A cart of up to 420 kg is pushed and steered by a horizontal bar across its end. Two arms hold the bar; this is one of them.

- At the cart the arm meets the flat outer face of a 38.1 mm square steel rail, square on, at the rail's mid-height. The rail's corners are rounded to 4 mm.
- At its other end it meets the end of the push bar at a right angle. The bar is a round steel tube, 31.75 mm across with a 2 mm wall, and the corner must be closed and smooth to the hand.
- A gloved hand needs at least 90 mm between bar and rail.
- Nothing may stand out more than 165 mm from the rail.
- Worst load: 500 N downward on the bar, all on one arm.
- 120 a year, painted with the cart.

A corner that is closed and smooth calls for the same tube as the bar, mitred at 45 degrees, so arm and bar meet on one matching ellipse. The other end is cut square for a fillet weld round the rail's face. The flat there is 38.1 - 2 x 4 = 30.1 mm high, so the tube reaches 0.8 mm past it above and below; the gap that this leaves is under 0.1 mm, and the weld closes it.

The length is 130 mm to the bar's centre line. That leaves 130 - 15.9 = 114 mm for the hand, and the outermost point stands 146 mm from the rail.

At the rail the load gives 500 x 0.130 = 65 N m. A 31.75 x 2 tube has a section modulus of 1,308 mm³, so the stress is 50 MPa, about a fifth of the yield of S235.

Two saw cuts make the part. Bending the whole handle from one tube would save the mitres but needs a bending former; straight cuts need only the saw's angle stop.

The model, in FreeCAD:

```python
"""Handle arm. z = 0 is the rail's outer face and z points level out of it; the long side, +x, is the outside of the handle's corner."""

import FreeCAD as App
import Part
from FreeCAD import Vector

HANDLE_D = 31.75
HANDLE_WALL = 2
HANDLE_OUT = 130


def ring(outside, inside, low, high):
    outer = Part.makeCylinder(outside / 2, high - low, Vector(0, 0, low))
    inner = Part.makeCylinder(inside / 2, high - low, Vector(0, 0, low))
    return outer.cut(inner)


length = HANDLE_OUT
mitres = (0, 1)

tube = ring(HANDLE_D, HANDLE_D - 2 * HANDLE_WALL, -HANDLE_D, length + HANDLE_D)

# Side view of the space between the two end planes
outline = Part.makePolygon([
    Vector(-HANDLE_D, -HANDLE_D, mitres[0] * HANDLE_D),
    Vector(HANDLE_D, -HANDLE_D, -mitres[0] * HANDLE_D),
    Vector(HANDLE_D, -HANDLE_D, length + mitres[1] * HANDLE_D),
    Vector(-HANDLE_D, -HANDLE_D, length - mitres[1] * HANDLE_D),
    Vector(-HANDLE_D, -HANDLE_D, mitres[0] * HANDLE_D),
])
between = Part.Face(outline).extrude(Vector(0, 2 * HANDLE_D, 0))

result = tube.common(between)
Part.show(result)
```
